Design a propeller blade for a cargo drone, for rotors that turn counter-clockwise seen from above. Two blades share a hub, and each swings on an upright steel sleeve of 9.95 mm, 38 mm from the shaft. The room for its root between two washers is 16 mm high, and a screw draws the thin plate above down onto them, so the root needs no play there. The hub's middle is a round boss 38 mm across, and the blade must swing past 90 degrees each way without fouling it. Its tip may reach 550 mm from the shaft. Each blade must lift 88 N at 2550 rpm and 155 N at 3300. It works outdoors, wet or dry, and blades get damaged, so replacements must match. We need 720 a year.

A twisted blade that must match its replacements suits a mould, and glass-filled nylon is tough enough for field use. The tip runs at 520 mm from the shaft. Seen from above, the blade is widest at 165 mm, 79 mm, and its pitch falls from 19 degrees at 135 mm to 8 at the tip.

The boss leaves 38 - 19 = 19 mm to the pivot, so the eye has an 18 mm radius. At an estimated 150 g, centred 204 mm out, the blade pulls 3.7 kN at 3300 rpm. Across the eye about 359 mm² remains, so the average stress is 10 MPa. The hole's edge sees several times that, which needs a spin test.

A solid root 16 mm thick would sink and hold voids. Slots 2 mm wide core it from below, under a 3 mm roof, leaving walls of about 5 mm, but webs of only 1 to 2 mm between the straight slots' ends and the slots round the eye. They run along the pull and round the eye, so they cut few lines of force. The root has 2 degrees of draft.

The model, in build123d:

```python
"""Blade CCW."""

import math
from functools import cache
from build123d import *

def tan(degrees):
    return math.tan(math.radians(degrees))


PROP_R, BLADE_PIVOT, ROOT_R, ROOT_T, ROOT_NECK, ROOT_DRAFT = 520, 38, 18, 16, (18, 36), 2
BLADE_LAND = 1
CORE_W, CORE_ROOF, CORE_RING_R = 2, 3, 11.5  # narrow slots under the root, all along its lines of force
CORE_SLOTS = [(-12.6, 6, 42), (-6.3, 12, 56), (0, 14.5, 66), (6.3, 12, 70), (12.6, 6, 70)]  # y toward the leading edge, from x, to x
CORE_ARCS = [(-18, 36), (45, 77), (142, 29), (189, 29), (238, 77)]  # from, through
BLADE_ROWS = [(56, 17, 17, 15, 0, 0, 0), (72, 18.5, 21, 12.5, 3, 0, 0.5), (90, 21.5, 31, 8.2, 12, 0, 1.8), (110, 28, 37, 6.4, 17, 0, 2.8), (135, 32, 43, 6, 19, 0.5, 3.8),
              (165, 35, 44, 6, 18, 1, 4.4), (200, 35, 41, 5.9, 16.5, 1, 4.6), (245, 31, 34, 5.6, 14.5, 1, 4.2), (295, 27, 27, 5.2, 12.5, 1, 3.6), (350, 24, 23, 4.6, 11, 1, 3.2),
              (405, 22, 19, 3.9, 10, 1, 2.8), (455, 20, 16, 3.2, 9, 1, 2.4), (495, 18, 12, 2.6, 8.5, 1, 1.9), (PROP_R, 15, 7, 2, 8, 1, 1.2)]
BLADE_EYE_D = 10.3


def outline(*points):
    """A face through corners (x, y) or (x, y, radius)."""
    plain = [p[:2] for p in points]
    if sum(a[0] * b[1] - b[0] * a[1] for a, b in zip(plain, plain[1:] + plain[:1])) < 0:
        plain.reverse()
    with BuildSketch(mode=Mode.PRIVATE) as s:
        Polygon(*plain, align=None)
        for p in points:
            if len(p) > 2:
                fillet(s.vertices().sort_by_distance((*p[:2], 0))[0], p[2])
    return s.sketch


def span(x0, x1, y0, y1, radius=0):
    return outline(*[(x, y, radius)[:3 if radius else 2] for x, y in ((x0, y0), (x1, y0), (x1, y1), (x0, y1))])


def blade_curve(row, hand, side):
    """Control points (y, z) of a row, from the leading edge: its back (side 1), its camber line (0) or its face (-1)."""
    _, lead, trail, thickness, pitch, rise, camber = row
    ys = [lead - share * (lead + trail) for share in (0, 0.06, 0.6, 1)]
    return [(hand * y, rise + y * tan(pitch) + camber * arch + side * (BLADE_LAND + (thickness - BLADE_LAND) * belly) / 2)
            for y, arch, belly in zip(ys, (0, 0.5, 2, 0), (0, 1.9, 0.6, 0))]


def blade_root():
    """The eye, whose neck runs out into the aerofoil."""
    start, end = ROOT_NECK
    with BuildPart(mode=Mode.PRIVATE) as p:
        with BuildSketch():
            Circle(ROOT_R)
            add(span(0, end, -ROOT_R, ROOT_R))
        extrude(amount=ROOT_T / 2, both=True, taper=ROOT_DRAFT)
        with BuildSketch(Plane.XZ):
            add([outline((start, side * ROOT_T / 2), (end, side * BLADE_LAND), (end, side * ROOT_T / 2)) for side in (-1, 1)])
        extrude(amount=ROOT_R, both=True, mode=Mode.SUBTRACT)
    return p.part


def blade_body(hand):
    with BuildPart() as p:
        for row in BLADE_ROWS:
            back, face = blade_curve(row, hand, 1), blade_curve(row, hand, -1)
            with BuildSketch(Plane.YZ.offset(row[0] - BLADE_PIVOT)):
                with BuildLine():
                    Bezier(*back)
                    Bezier(*face)
                    for end in (0, -1):
                        Line(face[end], back[end])
                make_face()
        loft()
        add(blade_root())
    return p.part


def blade(hand):
    """About its pivot, along +x."""
    body = blade_body(hand)
    with BuildPart() as pockets:
        with BuildSketch(Plane.XY.offset(-ROOT_T / 2 - 1)):
            for y, start, end in CORE_SLOTS:
                with Locations(((start + end) / 2, hand * y)):
                    SlotOverall(end - start, CORE_W)
            for start, sweep in CORE_ARCS:
                SlotArc(CenterArc((0, 0), CORE_RING_R, start, sweep), CORE_W)
        extrude(amount=ROOT_T + 1, taper=0.75)
        add(Pos(0, 0, -CORE_ROOF) * body, mode=Mode.INTERSECT)
    with BuildPart() as p:
        add(body)
        add(pockets.part, mode=Mode.SUBTRACT)
        Hole(BLADE_EYE_D / 2)
    return p.part


@cache
def make_blade_ccw():
    return blade(1)


result = make_blade_ccw()
```
